Strip brushes seal the foot and the head of each leaf of a sliding door, and one kind of holder is to serve both places. Sizes in mm, from the screw line.

- Brush: 635 long, steel back 6 high x 5 thick, bristles 3 thick. The back starts 10 from the screw line, and the bristles point away from it.
- Five M4 pan-head screws, 149 apart, heads 8 across.
- At the foot the holder lies on the leaf's front and must move 3 up or down to suit the floor.
- At the head it lies on the leaf's top with its screws 3 off that middle setting. The leaf's back edge is then 10 from the screws, and the brush must hang down behind it.
- The brush must be replaceable and must not creep out endways.
- Indoors, painted to match the leaf.
- Four a door: 4,000 a year.

A constant section with a lipped groove suits an extrusion, here aluminium 6063-T6, sawn to 635, slotted and powder coated.

The section is 26 wide. Its flat for the screws is 1.5 thick; the channel beside it is 8 high and stands to one side only. On the leaf's top that step drops behind the back edge. The channel is 6.6 x 5.6 inside for a 6 x 5 back, so the brush slides in freely even after coating. Its mouth is 3.6, which passes the bristles and keeps the back in.

The same play would let the brush creep, so the last 8 mm at each end is pinched by 0.6 once the brush is in. Pinched ends do not let it out again: a worn brush is changed together with its holder, by the five screws. Five slots across the strip give 6 of travel, 3 either way. The flat is just wide enough for an 8 mm head at either end of that travel.

The model, in FreeCAD:

```python
"""Bottom holder. x runs from the flat's free edge, with the screw line at x = 8.5, and z along the strip.
At the foot the side y = 0 lies on the leaf; at the head the holder is turned over and the flat's other side, y = 1.5, lies on it."""

import FreeCAD as App
import Part
from FreeCAD import Vector

CLEAR = {3: 3.4, 4: 4.5, 5: 5.5, 6: 6.6}  # clearance holes
WIDTH = 635
HOLDER_WALL, HOLDER_FLAT, HOLDER_W, HOLDER_T, HOLDER_HOLE = 1.5, 17, 26, 8, 8.5
BACK_W = 6
BACK_T = 5
BRISTLE_T = 3
BACK_X, BACK_PLAY, PINCH_L = 21.5, 0.6, 8  # a brush slides in freely, then the holder's ends are pinched on it
BOTTOM_HOLDER = (WIDTH, 5, 149)
BOTTOM_SET = 6


def row(length, count, pitch):
    """Evenly spaced places about the middle of a strip."""
    return [(k - (count - 1) / 2) * pitch for k in range(count)]


def holder_section(z, length, pinch=0):
    """Flat for the screws, then a lipped channel for the brush's back."""
    high, play = HOLDER_T - pinch, BACK_PLAY - pinch
    left, right = BACK_X - (BACK_W + play) / 2, BACK_X + (BACK_W + play) / 2
    floor, roof = (high - BACK_T - play) / 2, (high + BACK_T + play) / 2
    lip_low, lip_high = (high - BRISTLE_T - play) / 2, (high + BRISTLE_T + play) / 2
    outline = Part.makePolygon([Vector(x, y, z) for x, y in [
        (0, 0), (HOLDER_W, 0), (HOLDER_W, lip_low), (right, lip_low),
        (right, floor), (left, floor), (left, roof), (right, roof),
        (right, lip_high), (HOLDER_W, lip_high), (HOLDER_W, high), (HOLDER_FLAT, high),
        (HOLDER_FLAT - 1, HOLDER_WALL), (0, HOLDER_WALL), (0, 0),
    ]])
    solid = Part.Face(outline).extrude(Vector(0, 0, length))
    along = [e for e in solid.Edges if abs(e.Vertexes[0].Z - e.Vertexes[-1].Z) > length / 2]
    return solid.makeFillet(0.4, along)


size = BOTTOM_HOLDER
travel = BOTTOM_SET
pinch = BACK_PLAY

holder = holder_section(-size[0] / 2 + PINCH_L, size[0] - 2 * PINCH_L)

ends = [holder_section(z, PINCH_L, pinch) for z in (-size[0] / 2, size[0] / 2 - PINCH_L)]
holder = holder.multiFuse(ends).removeSplitter()

r = CLEAR[4] / 2
x1, x2 = HOLDER_HOLE - travel / 2, HOLDER_HOLE + travel / 2
for z in row(*size):
    slot = Part.Wire([
        Part.LineSegment(Vector(x1, 0, z - r), Vector(x2, 0, z - r)).toShape(),
        Part.Arc(Vector(x2, 0, z - r), Vector(x2 + r, 0, z), Vector(x2, 0, z + r)).toShape(),
        Part.LineSegment(Vector(x2, 0, z + r), Vector(x1, 0, z + r)).toShape(),
        Part.Arc(Vector(x1, 0, z + r), Vector(x1 - r, 0, z), Vector(x1, 0, z - r)).toShape(),
    ])
    holder = holder.cut(Part.Face(slot).extrude(Vector(0, HOLDER_WALL, 0)))

result = holder
Part.show(result)
```
